A mains soldering gun needs the right half of its body and pistol grip, 150,000 a year, closing against a left half on a flat seam; the whole gun stays within 260 x 170 x 55 mm. With x from the nose and y from the lower barrel's axis, both in the seam, it holds two hot 10 mm barrels at y 0 and 12.5, their flattened ends brazed to a 2.5 mm copper strap from x 14.5 to 22, a 460 g core 38 mm across and 70 long (from x 36, axis at y 2) on rubber pads 10 mm across and 3 thick, a switch box 16.2 mm thick with its front at (47.5, -42) behind a trigger 26 high and 12.6 wide, a lamp holder whose axis crosses the nose at y -16 and falls 10° toward the rear, and a cord relief at (104.5, -111) whose 9.8 mm neck has flats 8.8 apart and takes a pull of 156 N. Cooling air must pass, but no 12 mm finger.

Hot barrels and mains wiring call for flame-retardant PA6 with 30% glass, and the volume for injection moulding. Everything opens along one pull, so the tool needs no slides: the barrel, lamp, trigger and cord openings are notches in the seam, and the nine vents, each 20 x 3 mm, face sideways. The wall is 2.4 mm and the ribs 1.4 mm at their free edge, thin enough to limit sink marks where they are shallow. Draft brings the deepest, round the lamp's well, to 1.8 mm at the root, three quarters of the wall, and a sink mark may show there.

The core is clamped on the pads, which sit in shallow recesses. The front recess is at x 40.9, where the pad stands between a cradle rib and the front end stop and clears each by 0.2 mm; at x 42 the rib would run 0.8 mm into the pad's edge. The left half has the same rib, and its designer is asked to move its front recess 1.1 mm forward, from x 42 to x 40.9, to match. Cradle ribs and end stops stand 0.6 and 0.3 mm off the core and catch it in a fall. Other ribs form the switch's pocket and the lamp's well. A 1.8 mm bulkhead with a flatted hole takes the cord's pull and twist.

Three 6.5 mm bosses with 2.4 mm pilot holes take 2.9 mm thread-forming screws from the left half. A lip 1.5 mm high runs along the seam, keeps the halves in line and covers the gap.

The model, in CadQuery:

```python
"""Housing right."""

import math
import cadquery as cq

WALL, DRAFT, RIB, RIB_DRAFT, PLAY, WIDE_PLAY = 2.4, 1.5, 1.4, 0.6, 0.2, 0.3
HALF_W, GRIP_HALF_W = 24, 12.5  # half widths
TOP, BOTTOM, BUTT = 27, -28.5, -123
BODY_PLAN = [(0, BOTTOM, 6), (118.5, BOTTOM, 9), (124.5, 11, 14), (110, TOP, 12), (18, TOP, 40), (0, 24.5, 6)]
CREASE, CROWN = (13.5, 22.3), (-2.5, HALF_W)  # (y, z) of the edges of the sloping facet that backs the pads
NOSE_X, TAIL_X, END_AXIS_Z, BODY_EDGE = 22, 102, -18, 4  # the sides curve in toward nose and tail
GRIP_PLAN = [(28, -16, 6), (28, -55, 6), (51.5, -61, 8), (81.5, BUTT + 0.5, 6), (124, BUTT + 0.5, 6), (110, -85, 150), (86.5, -37, 10), (87.5, -16, 6)]
RAKE, GRIP_AXIS, GRIP_CROWN_R, GRIP_EDGE, BLEND = 25, (57.5, -30), 115, 5, 2.5
SCOOP_AT, SCOOP_R = (2.5, -42), 36  # finger room beside the trigger
PANEL_PLAN = [(39.5, -29), (83, -119), (116.5, -119), (104.5, -88), (81.5, -41), (81.5, -29)]
PANEL_H, GRIP_RIBS, GRIP_RIB_Y, GRIP_RIB_PITCH, GRIP_RIB_R, GRIP_RIB_H = 0.6, 24, -33.5, 3.5, 1.7, 0.7
FOOT = [(-114, 79.5, 119, 10), (-119, 78.5, 123, 13), (-121.5, 76.5, 125.5, 13.8), (BUTT, 76.5, 125.5, 13.8)]  # y, toe, heel, half width
VENT_AT, VENT_L, VENT_W, VENT_PITCH, VENT_ROW, GROOVE, GROOVE_X, GROOVE_TAIL = (32, -8), 20, 3, 23, 5, 0.7, 10, 4
LABEL_AT = (60, 5)
SCREWS = [(26, 14), (118.5, 5.5), (84, -80)]
BOSS_D = 6.5
PILOT_D = 2.4
PILOT_DEPTHS = (18, 15.5, 10.2)
LIP_H, LIP_IN, CRADLE_Z, CRADLE_PLAY, STOP_Z, STOP_L, LAP_RIB_X = 1.5, 1.2, 10, 0.6, 12, 9, 18
POCKET_RIB_X, POCKET_RIB_Y, POCKET_Z = (8, 23), (7, -7, -17), 5.5
PAD_D = 10
PAD_SINK = 0.5
PAD_X = (40.9, 96)  # the front pad stands between a cradle rib and the front end stop
BARREL_D = 10
BARREL_WALL = 1.5
BARREL_PITCH = 12.5
STRAP_T = 2.5
CORE_X, CORE_Y, CORE_L, CORE_BORE, CORE_T, CORE_PITCH, CORE_TURNS = 36, 2, 70, 18, 0.5, 0.52, 19
SWITCH_AT = (47.5, -42)
TRIGGER_H = 26
TRIGGER_W = 12.6
SWITCH_L = 30
SWITCH_TOP = 13.2
SWITCH_FOOT = -25
SWITCH_Z = 6.5
SWITCH_WALL = 1.6
SWITCH_R = 2
BAY_X = (11.2, 34.8)
CAM_Y = -7.7
LAMP_Y, LAMP_TILT, FINGER_WELL_W, FINGER_WELL_H = -16, 10, 29, 13
GLASS_L = 9
BULB_L = 21.5
HOLDER_D = 10.4
HOLDER_X = 12
PLATE_T = 1.2
PLATE_W = 11
PLATE_L = 20
CORD_X = 104.5
CORD_D = 2.8
BUSH_Y = -111
BUSH_HOLE = 10
BUSH_FLATS = 9
BUSH_PANEL = 2


def tan(degrees):
    return math.tan(math.radians(degrees))


CORE_TOP = CORE_Y + CORE_BORE / 2 + (CORE_TURNS - 1) * CORE_PITCH + CORE_T
CORE_BOTTOM = 2 * CORE_Y - CORE_TOP - CORE_PITCH
FLAT_W = math.pi * (BARREL_D - BARREL_WALL) / 2 + BARREL_WALL
SWITCH_CHIN = CAM_Y - 2 * PLAY - SWITCH_WALL
SWITCH_PLAN = [(*corner, SWITCH_R) for corner in ((0, SWITCH_TOP), (0, SWITCH_CHIN), (BAY_X[0], SWITCH_CHIN), (BAY_X[0], SWITCH_FOOT), (BAY_X[1], SWITCH_FOOT),
                                                  (BAY_X[1], CAM_Y + SWITCH_L - BAY_X[1]), (SWITCH_L, CAM_Y), (SWITCH_L, SWITCH_TOP))]
LABEL_TILT = math.degrees(math.atan2(CREASE[1] - CROWN[1], CREASE[0] - CROWN[0]))
FACET = cq.Location((*LABEL_AT, HALF_W + (LABEL_AT[1] - CROWN[0]) * tan(LABEL_TILT)), (1, 0, 0), LABEL_TILT)
PADS = [FACET * cq.Location((x - LABEL_AT[0], 0, PAD_SINK - WALL)) for x in PAD_X]


def outline(corners, inset=0):
    """A sketch through (x, y) or (x, y, radius) corners, shrunk by inset."""
    face = cq.Face.makeFromWires(cq.Wire.makePolygon([cq.Vector(c[0], c[1], 0) for c in corners], close=True))
    for x, y, r in (c for c in corners if len(c) == 3):
        corner = min(face.Vertices(), key=lambda v: math.hypot(v.X - x, v.Y - y))
        face = face.fillet2D(r, [corner])
    wire = face.outerWire()
    if inset:
        wire = wire.offset2D(-inset)[0]
    return cq.Sketch().face(wire)


def box(x0, x1, width, y=0):
    return outline([(x0, y - width / 2), (x1, y - width / 2), (x1, y + width / 2), (x0, y + width / 2)])


def slanted(length, width, angle):
    """A parallelogram about its middle, its top leaning forward."""
    lean = width / 2 * tan(angle)
    return outline([(lean - length / 2, -width / 2), (lean + length / 2, -width / 2), (length / 2 - lean, width / 2), (-length / 2 - lean, width / 2)])


def prism(sketch, z0, z1, draft=0):
    """The sketch extruded from z0 to z1, narrowing by the draft."""
    return cq.Workplane(origin=(0, 0, z0)).placeSketch(sketch).extrude(z1 - z0, taper=draft)


def joined(parts):
    """All the parts as one."""
    return cq.Workplane().newObject([part.val() for part in parts]).combine()


def rod(d, x0, x1, y):
    """A cylinder along the barrels."""
    return cq.Workplane(obj=cq.Solid.makeCylinder(d / 2, x1 - x0, cq.Vector(x0, y, 0), cq.Vector(1, 0, 0)))


def post(at, d, z0, z1, draft=RIB_DRAFT):
    """A round boss or well, d across at z0, that widens upward by the draft."""
    return cq.Workplane(obj=cq.Solid.makeCone(d / 2, d / 2 + (z1 - z0) * tan(draft), z1 - z0, cq.Vector(*at, z0)))


def rib(a, b, z=0, width=RIB):
    """A drafted rib from a to b, its free edge at z."""
    length = math.dist(a, b)
    flare = 2 * (HALF_W - z) * tan(RIB_DRAFT)
    middle = cq.Plane(((a[0] + b[0]) / 2, (a[1] + b[1]) / 2, z), (b[0] - a[0], b[1] - a[1], 0), (0, 0, 1))
    return (
        cq.Workplane(middle)
        .rect(length, width)
        .workplane(offset=HALF_W - z)
        .rect(length + flare, width + flare)
        .loft(ruled=True)
    )


def lamp_aim(solid):
    """Sets a solid on the tilted axis of the lamp."""
    return solid.rotate((0, 0, 0), (0, 0, 1), -LAMP_TILT).translate((0, LAMP_Y, 0))


def grip_crown(inset):
    rake = math.radians(RAKE)
    axis = cq.Plane((*GRIP_AXIS, GRIP_HALF_W - GRIP_CROWN_R), (0, 0, -1), (math.sin(rake), -math.cos(rake), 0))
    return cq.Workplane(axis).workplane(offset=-50).circle(GRIP_CROWN_R - inset).extrude(200)


def round_top(solid, radius):
    """Rounds the edge between the drafted walls and the crown."""
    walls = solid.faces().filter(lambda f: abs(f.normalAt().z) < 0.1)
    return walls.edges().filter(lambda e: e.BoundingBox().zmin > 1).fillet(radius)


def body(inset=0):
    """The transformer's body above the seam, less inset all round: three facets that curve in at nose and tail."""
    side = outline([(-36, END_AXIS_Z), (34, END_AXIS_Z), (34, 8), (*CREASE, 5), (*CROWN, 15), (-36, HALF_W)], inset)
    at_nose = cq.Workplane("YZ", origin=(NOSE_X, 0, 0)).placeSketch(side)
    at_tail = cq.Workplane("YZ", origin=(TAIL_X, 0, 0)).placeSketch(side)
    block = (
        at_nose.extrude(TAIL_X - NOSE_X)
        .union(at_nose.revolve(80, (0, END_AXIS_Z), (-1, END_AXIS_Z)))
        .union(at_tail.revolve(80, (0, END_AXIS_Z), (1, END_AXIS_Z)))
        .intersect(prism(outline(BODY_PLAN, inset), 0, HALF_W + 1, DRAFT))
    )
    return round_top(block, BODY_EDGE - inset)


def hull(inset=0):
    """The body with the grip blended into it."""
    block = body(inset)
    grip = prism(outline(GRIP_PLAN, inset), 0, GRIP_HALF_W + 1, DRAFT).intersect(grip_crown(inset))
    wall_y = BOTTOM + inset  # the grip meets the body on this wall
    return (
        block.union(round_top(grip, GRIP_EDGE - inset))
        .edges(cq.selectors.BoxSelector((20, wall_y - 1, 1), (100, wall_y + 1, GRIP_HALF_W)))
        .fillet(BLEND + inset)
        .cut(post(SCOOP_AT, 2 * (SCOOP_R + inset), 0, HALF_W, DRAFT))
        .union(block)
    )


def grip_panel():
    """The raised, crowned panel of the grip with its ribs."""
    radius = GRIP_CROWN_R * (1 + tan(RAKE) ** 2)
    rows = [GRIP_RIB_Y - k * GRIP_RIB_PITCH for k in range(GRIP_RIBS)]
    bead = (
        cq.Workplane("YZ")
        .moveTo(0, radius)
        .circle(GRIP_RIB_R)
        .revolve(24, (0, 0), (1, 0))
        .rotate((0, 0, 0), (0, 1, 0), -12)
    )
    beads = [bead.translate((GRIP_AXIS[0] + (GRIP_AXIS[1] - y) * tan(RAKE), y, GRIP_HALF_W + PANEL_H + GRIP_RIB_H - GRIP_RIB_R - radius)) for y in rows]
    return grip_crown(-PANEL_H).union(joined(beads)).intersect(prism(outline(PANEL_PLAN), 7, HALF_W, DRAFT))


def foot():
    """The flared butt."""
    sections = [
        outline([(toe, 0), (heel, 0), (heel - z * tan(DRAFT), z, 8), (toe + z * tan(DRAFT), z, 8)]).moved(cq.Location((0, y, 0), (1, 0, 0), 90 - DRAFT))
        for y, toe, heel, z in FOOT
    ]
    return cq.Workplane().placeSketch(*sections).loft(ruled=True)


def notches():
    """Openings on the seam: barrels, lamp, trigger and the flared cord exit."""
    x, y = SWITCH_AT
    cord = (
        cq.Workplane("XZ", origin=(CORD_X, BUTT + 4, 0))
        .slot2D(2 * CORD_D + 0.8, CORD_D + 0.8, 90)
        .workplane(offset=2.5)
        .slot2D(2 * CORD_D + 0.8, CORD_D + 0.8, 90)
        .workplane(offset=2)
        .slot2D(2 * CORD_D + 3.2, CORD_D + 3.2, 90)
        .loft(ruled=True)
    )
    half, top = FINGER_WELL_H / 2, FINGER_WELL_W / 2
    well = (
        cq.Workplane("YZ", origin=(-1, LAMP_Y, 0))
        .placeSketch(outline([(-half - PLAY, -1), (half + PLAY, -1), (half, top, 5), (-half, top, 5)]))
        .extrude(WALL + 2)
    )
    return [*[rod(BARREL_D + 2 * PLAY, -1, WALL + 1, k * BARREL_PITCH) for k in (0, 1)], well, cord,
            prism(box(x - 14, x, TRIGGER_H + 2 * WIDE_PLAY, y), -2, TRIGGER_W / 2 + WIDE_PLAY, RIB_DRAFT)]


def seats():
    """Ribs that hold core, barrels, lamp holder and cord"""
    vent_x, vent_y = VENT_AT
    holders = []
    for k in (1, 2):  # the core's cradles run under the bars between the vents
        x = vent_x + k * VENT_PITCH - (VENT_PITCH - VENT_L) / 2
        holders.append(rib((x + 8 * tan(RAKE), vent_y - 8), (x - 35 * tan(RAKE), vent_y + 35), CRADLE_Z))
    holders += [rib((x, CORE_Y), (x + length, CORE_Y), STOP_Z) for x, length in ((CORE_X, -STOP_L), (CORE_X + CORE_L, STOP_L))]
    ribs = joined(holders).cut(rod(CORE_TOP - CORE_BOTTOM + 2 * CRADLE_PLAY, CORE_X - WIDE_PLAY, CORE_X + CORE_L + WIDE_PLAY, (CORE_TOP + CORE_BOTTOM) / 2))
    ribs = ribs.union(rib((LAP_RIB_X, -4), (LAP_RIB_X, TOP), 3))  # forks the brazed laps against a knock or the wrench
    for k in (0, 1):
        lap = box(LAP_RIB_X - RIB, LAP_RIB_X + RIB, 2 * (BARREL_WALL + WIDE_PLAY) + STRAP_T, k * BARREL_PITCH + (BARREL_D + STRAP_T) / 2 - BARREL_WALL)
        ribs = ribs.cut(prism(lap, 0, FLAT_W / 2 + WIDE_PLAY))
    x, y = HOLDER_X + 2, LAMP_Y + FINGER_WELL_H / 2 + RIB
    ribs = ribs.union(joined([rib((x, BOTTOM), (x, y + RIB / 2)), rib((0, y), (x, y))]))  # the back and the roof of the lamp's well
    ribs = ribs.union(joined([lamp_aim(rib((x + at * tan(LAMP_TILT), at), (BULB_L + PLATE_T + RIB, at), 7.5)) for at in (-3, 3)]))
    ribs = ribs.cut(lamp_aim(rod(HOLDER_D + 2 * PLAY, GLASS_L, BULB_L, 0)))
    ribs = ribs.cut(lamp_aim(prism(box(BULB_L - PLAY, BULB_L + PLATE_T + PLAY, PLATE_W), 0, PLATE_L / 2 + PLAY)))
    y = BUSH_Y + BUSH_PANEL / 2 + 0.05
    ribs = ribs.union(rib((CORD_X - 35, y), (CORD_X + 20, y), 0, BUSH_PANEL - PLAY))  # takes the cord's bushing in a hole with two flats
    hole = (
        cq.Workplane("XZ", origin=(CORD_X, y, 0))
        .circle(BUSH_HOLE / 2)
        .extrude(BUSH_PANEL, both=True)
        .intersect(cq.Workplane(origin=(CORD_X, y, 0)).box(BUSH_FLATS, 2 * BUSH_PANEL + 2, BUSH_HOLE + 1))
    )
    return ribs.cut(hole)


def shell():
    """The wall that both halves share, with grip ribs, grooves and vents."""
    vent_x, vent_y = VENT_AT
    grooves, vents = [], []
    for row in range(3):
        x, y = vent_x + row * VENT_ROW * tan(RAKE), vent_y - row * VENT_ROW
        end = x + 2 * VENT_PITCH + VENT_L + GROOVE_TAIL
        grooves.append(prism(slanted(end - GROOVE_X, VENT_W, RAKE).moved(cq.Location(((GROOVE_X + end) / 2, y, 0))), HALF_W - 4, HALF_W + 1))
        vents += [prism(slanted(VENT_L, VENT_W, RAKE).moved(cq.Location((x + VENT_L / 2 + k * VENT_PITCH, y, 0))), HALF_W - WALL - 0.5, HALF_W) for k in range(3)]
    return (
        joined([hull(), grip_panel(), foot()])
        .cut(hull(WALL))
        .cut(joined(notches()))
        .cut(joined(grooves).cut(body(GROOVE)))
        .cut(joined(vents))
        .cut(joined([cq.Workplane(cq.Plane(at)).circle(PAD_D / 2 + PLAY).extrude(-1) for at in PADS]))
    )


def fittings():
    """Seats, screw bosses, and the pocket for the switch"""
    x, y = SWITCH_AT
    pocket = [rib((x - 1.8, y + at), (x + BAY_X[1] + 2.8, y + at), POCKET_Z) for at in POCKET_RIB_Y]
    pocket += [rib((x + at, y + SWITCH_FOOT - 1.6), (x + at, y + SWITCH_TOP + 1.6), POCKET_Z) for at in POCKET_RIB_X]
    return (
        joined(pocket)
        .cut(prism(outline(SWITCH_PLAN, -PLAY).moved(cq.Location((x, y, 0))), 0, SWITCH_Z + SWITCH_WALL + PLAY, RIB_DRAFT))
        .cut(prism(box(x - 3, x + 1, TRIGGER_H, y), 0, TRIGGER_W / 2 + WIDE_PLAY))
        .union(seats())
        .union(joined([post(at, BOSS_D, 0, HALF_W) for at in SCREWS]))
        .intersect(hull(GROOVE + 1))
    )


def seam(inset):
    """The outline of the hull on the seam, as deep as the lip."""
    return (
        prism(outline(GRIP_PLAN, inset), -LIP_H, 0)
        .cut(cq.Workplane(origin=(*SCOOP_AT, -LIP_H)).circle(SCOOP_R + inset).extrude(LIP_H))
        .union(prism(outline(BODY_PLAN, inset), -LIP_H, 0))
        .edges("|Z")
        .edges(cq.selectors.NearestToPointSelector((GRIP_PLAN[-1][0], BOTTOM + inset, -LIP_H / 2)))
        .fillet(BLEND + inset)
    )


lip = seam(LIP_IN + PLAY).cut(seam(WALL - 0.05))
for b in (n.val().BoundingBox() for n in notches()):
    lip = lip.cut(prism(box(b.xmin, b.xmax, b.ylen, b.center.y), -2, 1))

half = shell().union(fittings()).union(lip)
half = half.cut(joined([post(at, PILOT_D, 0, depth, -RIB_DRAFT) for at, depth in zip(SCREWS, PILOT_DEPTHS)]))

result = half.mirror("XY")
```
